- Carries the driven end of a ball screw and its servo motor on one flat seat.
- The screw's axis lies 32 mm above the seat. Distances run from the screw's shoulder toward the motor.
- Screw support: pilot 36 mm, flange on the motor's side with its face at 19 mm, four M4 screws on a 44 mm circle.
- Motor: face at 99 mm, 60 mm square, spigot 50 × 3 mm, four M5 screws on a 70 mm circle.
- Between them sits a coupling 32 mm across, from 42 to 82 mm; its clamp screws must be reached.
- Seat: M5 threads 24 mm either side of the axis, at 42 and 72 mm.
- Thrust: 700 N, with peaks of 2,100 N.
- A moving plate may pass 65 mm above the seat, in a recess 78 mm wide.
- 200 a year.

Two walls on a common floor, milled from one block, tie both bores to the same seat. The coupling then has little misalignment to take up. 6061 is stiff enough, quick to mill at this number, and anodised.

The trough is open above and at the sides, so a key reaches the coupling and the four seat screws. The floor is 8 mm thick.

The thrust goes into the support wall, which is therefore 15 mm thick. At its lower screw holes about 36 mm of width is left. Half the peak load, from the upper screws 31 mm higher, bends it there: 1,050 × 31 / (36 × 15² / 6) = 24 N/mm², far below the yield point.

The motor wall carries only torque and weight, and is 10 mm thick. Its 50 mm seat is 4 mm deep for the 3 mm spigot, with a 44 mm way for the coupling behind it. At 62 mm wide and 63 mm high, the bracket passes under the moving plate.

CAD program (FreeCAD, mm):

```python
"""Motor bracket. The origin lies on the screw's axis, at its shoulder; y is up, with the seat at -32, and the motor lies toward -z."""

import math

import FreeCAD as App
import Part
from FreeCAD import Vector

UP = Vector(0, 0, 1)
BACK = Vector(0, 1, 0)
BOTH = (-1, 1)
SCREW_HEIGHT = 32
PITCH = {3: 0.5, 4: 0.7, 5: 0.8, 6: 1, 8: 1.25, 10: 1.5, 12: 1.75, 16: 2}
CLEAR = {3: 3.4, 4: 4.5, 5: 5.5, 6: 6.6, 8: 9, 10: 11, 12: 13.5}


def ring(circle, count, start=45, z=0):
    return polar(circle / 2, [start + k * 360 / count for k in range(count)], z)


def polar(r, angles, z=0):
    return [Vector(r * math.cos(math.radians(a)), r * math.sin(math.radians(a)), z) for a in angles]


def block(x0, x1, y0, y1, z0, z1):
    return Part.makeBox(x1 - x0, y1 - y0, z1 - z0, Vector(x0, y0, z0))


def bore(part, points, way, d, depth):
    return part.cut([Part.makeCylinder(d / 2, depth, p, way) for p in points])


def disc(d, z0, z1):
    return Part.makeCylinder(d / 2, z1 - z0, Vector(0, 0, z0))


def tapped(part, points, way, m, depth):
    """Blind threads, with the core drill two pitches deeper."""
    part = bore(part, points, way, m, depth)
    return bore(part, points, way, m - PITCH[m], depth + 2 * PITCH[m])


SUPPORT_WALL, MOTOR_WALL, SUPPORT_SEAT, MOTOR_SEAT, MOTOR_SEAT_Z, COUPLING_WAY = (-19, -4), (-99, -89), 36, 50, -95, 44
BRACKET_HOLES = [Vector(s * 24, -SCREW_HEIGHT, z) for s in BOTH for z in (-42, -72)]


def make_motor_bracket():
    part = block(-31, 31, -SCREW_HEIGHT, 31, MOTOR_WALL[0], SUPPORT_WALL[1])
    part = part.cut(block(-31, 31, -24, 31, MOTOR_WALL[1], SUPPORT_WALL[0]))
    part = part.cut(disc(SUPPORT_SEAT, *SUPPORT_WALL))  # FK 12 mount
    part = bore(part, ring(44, 4, z=SUPPORT_WALL[0]), UP, 4, 15)
    part = part.cut(disc(MOTOR_SEAT, MOTOR_WALL[0], MOTOR_SEAT_Z))  # servo 60 input
    part = part.cut(disc(COUPLING_WAY, *MOTOR_WALL))
    part = tapped(part, ring(70, 4, z=MOTOR_WALL[0]), UP, 5, 10)
    part = bore(part, BRACKET_HOLES, BACK, CLEAR[5], 8)
    return part.removeSplitter()


result = make_motor_bracket()
Part.show(result)
```
